- The upper deck of a robot's cargo bay. It carries the upper gear of a turning door, and the head.
- Datum: the door's axis; the front is −y, and bearings count from the front toward +x.
- Below: four posts, 20 mm square, each with an M6 thread in the middle of its end, at (±163, −60) and (±80, 155).
- Door track, 8 mm above the plate, mean radius 168 mm: M4 screws at −37, 7.5, 52, 96.5 and 141 degrees; 4 mm dowels at −20 and 124 degrees. It must be concentric with a second track below.
- Door stops at radius 185 mm, −51.9 and 154.9 degrees; each takes 27 N.
- End switches at radius 147 mm, −47 and 150 degrees; M3 screws 13 mm either side along the radius.
- Lock: M4 screws at (103, −57) and (80, −85).
- Head supports: M4 at (±70, −50) and (±70, 60).
- A 32 mm cable bundle passes at (−40, 166).
- Room: radius 200 mm.
- Dry. 1,500 a year.

The plate is mainly a pattern of accurate holes, so it is a flat disc, laser-cut from 4 mm aluminium 6061-T6. Its radius of 197 mm fits the room and still leaves 6 mm of metal outside the cable hole.

Loads are small, and the thickness serves the threads: 4 mm gives M4 screws enough hold without nuts, which nobody could reach above the bay. Thirteen M4 and four M3 threads carry track, stops, lock, switches and head.

The door binds if its two tracks are not concentric. The post and dowel holes are therefore drilled in one jig with the tapped ones, not left as cut. The dowels are a press fit in holes reamed 0.02 mm under size, and the post holes, at 6.1 mm, leave an M6 screw little play.

A 40 mm hole takes a grommet for the cable bundle. A 130 mm hole in the middle saves 0.14 kg high up in the robot.

The part in FreeCAD (millimetres):

```python
"""Top plate."""

import math
import FreeCAD as App
import Part
from FreeCAD import Vector


def pairs(*spots):
    """Each spot and its mirror image across the middle plane."""
    return [(side * x, *rest) for x, *rest in spots for side in (1, -1)]


def polar(r, bearing):
    return r * math.sin(math.radians(bearing)), -r * math.cos(math.radians(bearing))


DOWEL_D = 4
DOWEL_FIT = 0.02
DOWEL_SEAT = DOWEL_D - DOWEL_FIT
PLATE_T = 4
TOP_PLATE_Z, TOP_PLATE_R = 894, 197
TOP_PLATE_TOP = TOP_PLATE_Z + PLATE_T
POST_HOLE = 6.1
UPPER_POSTS = pairs((163, -60), (80, 155))
HEAD_SPACERS = pairs((70, -50), (70, 60))
GROMMET_HOLE = 40
TRUNK_WAY = (-40, 166)
SWITCH_HOLES = 26
DOOR_SWING = 103
TRACK_R = 168
TRACK_ENDS = (-40, 144)
TRACK_SCREWS = [polar(TRACK_R, -37 + 44.5 * k) for k in range(5)]
TRACK_DOWELS = [polar(TRACK_R, a) for a in (TRACK_ENDS[0] + 20, TRACK_ENDS[1] - 20)]
CARRIER_R0 = 140
CARRIER_HALF_ANGLE = 50
VANE_R, VANE_ANGLE = 147, 47
END_SWITCH_BEARINGS = (-VANE_ANGLE, VANE_ANGLE + DOOR_SWING)
END_SWITCH_SCREWS = [polar(VANE_R + side * SWITCH_HOLES / 2, a) for a in END_SWITCH_BEARINGS for side in (1, -1)]
END_STOP_R = 185
END_STOP_D = 12
END_STOP_ANGLE = CARRIER_HALF_ANGLE + math.degrees(math.asin(END_STOP_D / 2 / END_STOP_R))
END_STOPS = [polar(END_STOP_R, -END_STOP_ANGLE), polar(END_STOP_R, END_STOP_ANGLE + DOOR_SWING)]
LOCK_SIZE = (24, 36, 27)
LOCK_HOLES = pairs((18, 0))
BOLT_D = 8
LOCK_R = CARRIER_R0 - 6 - LOCK_SIZE[1] / 2
LOCK_TURN = App.Rotation(Vector(0, 0, 1), CARRIER_HALF_ANGLE)
LOCK_PLACE = App.Placement(LOCK_TURN.multVec(Vector(BOLT_D / 2 + 0.5, -LOCK_R, TOP_PLATE_TOP)), LOCK_TURN)  # the bolt stands just past the end of the shut door's upper gear, and bars its way open
LOCK_SCREWS = [(p.x, p.y) for p in (LOCK_PLACE.multVec(Vector(x, y, 0)) for x, y in LOCK_HOLES)]


def holes(spots, d):
    """Cutters for round holes through the plate."""
    return [Part.makeCylinder(d / 2, PLATE_T + 2, Vector(x, y, -1)) for x, y in spots]


plate = Part.makeCylinder(TOP_PLATE_R, PLATE_T)
result = plate.cut(
    holes([TRUNK_WAY], GROMMET_HOLE)
    + holes([(0, 0)], 130)
    + holes(UPPER_POSTS, POST_HOLE)
    + holes(TRACK_DOWELS, DOWEL_SEAT)
    + holes(TRACK_SCREWS + HEAD_SPACERS + END_STOPS + LOCK_SCREWS, 4)
    + holes(END_SWITCH_SCREWS, 3)
)
Part.show(result)
```
